The controllers of a field robot sit in an open frame of aluminium profile. This part closes the frame's top and serves as a table for two laptops while the robot stands still.

Datum: centre of the frame's top; x to the rear, y to the right.
- The frame measures 380 mm along x and 660 along y over its outsides, in 40 mm profile with slots on top.
- M6 slot nuts sit at x = ±90, y = ±310.
- A network aerial with a wood-screw foot (4 mm thread, 9 long, foot 22 mm across) stands at x = −178, y = −180.
- Load: two laptops of 2.3 kg each, and 200 N from someone leaning on them.
- The laptops must lie flat.
- Outdoors, with showers. Ten a year.

The aerial's wood screw suggests the material: in 10 mm plywood it holds without a nut, and its 9 mm thread stops short of the aluminium below. A pilot hole of 2.8 mm guides it.

The board is routed to 380 × 660 mm, flush with the frame, with 3 mm corners. Four 6.6 mm holes take the screws into the slot nuts. They are countersunk to 13.5 mm at 90°, so the heads lie below the laptops.

Between the cross profiles the board spans 300 mm. With 245 N in the middle, and 300 mm of its width helping, it bends with 18,400 / (300 × 10² / 6) = 3.7 MPa, little for plywood.

Its weakness is water at the bare edges; the board is cheap to cut again and comes off with four screws.

CAD program (build123d, mm):

```python
"""Cage top."""

from build123d import *

SIDES = (-1, 1)  # left, right
CLEAR = {3: 3.4, 4: 4.5, 5: 5.5, 6: 6.6, 8: 9, 10: 11, 12: 13.5, 16: 17}  # clearance holes
PROFILE = 40
BOARD_T = 10
SINK_D = 13.5
CAGE_X = (-1080, -740)
CAGE_Y = 310
CAGE_SPAN = CAGE_X[1] - CAGE_X[0] - PROFILE
RAIL_SCREWS = (-90, 90)
WHIP_AT = (-1088, -180)


def holes(d, spots):
    with Locations(*spots):
        Circle(d / 2, mode=Mode.SUBTRACT)


def cage_top_blank():
    with BuildPart() as board:
        with BuildSketch():
            RectangleRounded(CAGE_SPAN + 2 * PROFILE, 2 * CAGE_Y + PROFILE, 3)
            holes(2.8, [(WHIP_AT[0] - sum(CAGE_X) / 2, WHIP_AT[1])])
        extrude(amount=BOARD_T)
    return board.part


with BuildPart() as board:
    add(cage_top_blank())
    with Locations(*[(u, s * CAGE_Y, BOARD_T) for u in RAIL_SCREWS for s in SIDES]):
        CounterSinkHole(CLEAR[6] / 2, SINK_D / 2, BOARD_T, 90)

result = board.part
```
